Two backup cells and a small circuit board need a shelf inside a robot's base. It hangs on the inner face of a removable steel wall and comes out with it.

Take that face as x = 0 and the shelf's underside as z = 0, in mm. The wall has two M3 threads at y = ±12, z = 16. The opening through which everything passes is 124 wide.

Each cell is 26 across, 50 long and weighs 55 g. It is held by a clip whose M3 screw stands 19 beside the cell's axis. The board is 48 × 38, with four 3.2 holes on 39 × 29, and needs 5 of air beneath. Nuts underneath would be out of reach. The base stands still, indoors and dry inside. Quantity: 400 a year.

An L of sheet steel is enough for two 55 g cells and a board. I laser-cut it from 3 mm S235, bend it once, tap it in a jig and zinc-plate it.

The shelf is 116 wide, which leaves 4 mm on each side in the 124 mm opening, and 62 deep. The board lies in the middle. The cells lie on either side of it with their axes at y = ±34, pointing away from the wall, so they clear the board's edge by 34 − 13 − 19 = 2 mm. Their clip screws then fall at y = ±53, still 5 mm from the shelf's edge.

All six M3 threads are cut in the shelf itself, where 3 mm gives six turns, so no nuts are needed. The lip turns up 24 mm, and its two 3.4 mm holes sit clear of the 3 mm inner bend.

The part in FreeCAD (millimetres):

```python
"""Battery bracket."""

import math
import FreeCAD as App
import Part
from FreeCAD import Vector

CLEARANCE = {3: 3.4, 4: 4.5, 5: 5.5, 6: 6.6, 8: 9, 10: 11, 12: 14}
SHELF = (62, 116)
SHELF_T = 3
SHELF_LIP = 24
SHELF_BEND = 3
SHELF_SCREW_Y, SHELF_SCREW_Z = 12, 16
CELL_X = 33
CELL_Y = 34
CELL_REACH = 19
NEAR = Vector(0, -1, 0)
FRONT = Vector(1, 0, 0)


def grid(at, w, h):
    return [at + Vector(i * w / 2, j * h / 2, 0) for i, j in ((1, 1), (-1, 1), (-1, -1), (1, -1))]


BOARD_X = 35
BOARD_HOLES = (39, 29)
CELL_SCREWS = [Vector(CELL_X, s * (CELL_Y + CELL_REACH), SHELF_T) for s in (-1, 1)]
BOARD_SCREWS = grid(Vector(BOARD_X, 0, SHELF_T), *BOARD_HOLES)
taps = CELL_SCREWS + BOARD_SCREWS

(deep, wide), t = SHELF, SHELF_T
bend = SHELF_BEND + t  # outer radius, and the bend's centre in x and z


def at(x, z):
    return Vector(x, wide / 2, z)


def bend_middle(r):
    return at(bend - r * math.sqrt(0.5), bend - r * math.sqrt(0.5))


# outline in x and z; it is drawn out toward -y
outline = Part.Wire([
    Part.Arc(at(0, bend), bend_middle(bend), at(bend, 0)).toShape(),
    Part.LineSegment(at(bend, 0), at(deep, 0)).toShape(),
    Part.LineSegment(at(deep, 0), at(deep, t)).toShape(),
    Part.LineSegment(at(deep, t), at(bend, t)).toShape(),
    Part.Arc(at(bend, t), bend_middle(SHELF_BEND), at(t, bend)).toShape(),
    Part.LineSegment(at(t, bend), at(t, SHELF_LIP)).toShape(),
    Part.LineSegment(at(t, SHELF_LIP), at(0, SHELF_LIP)).toShape(),
    Part.LineSegment(at(0, SHELF_LIP), at(0, bend)).toShape(),
])
bracket = Part.Face(outline).extrude(NEAR * wide)

lip_holes = [
    Part.makeCylinder(CLEARANCE[3] / 2, t + 2, Vector(-1, s * SHELF_SCREW_Y, SHELF_SCREW_Z), FRONT)
    for s in (-1, 1)
]
tapped = [Part.makeCylinder(3 / 2, t + 2, p + Vector(0, 0, 1), Vector(0, 0, -1)) for p in taps]

result = bracket.cut(lip_holes + tapped)
Part.show(result)
```
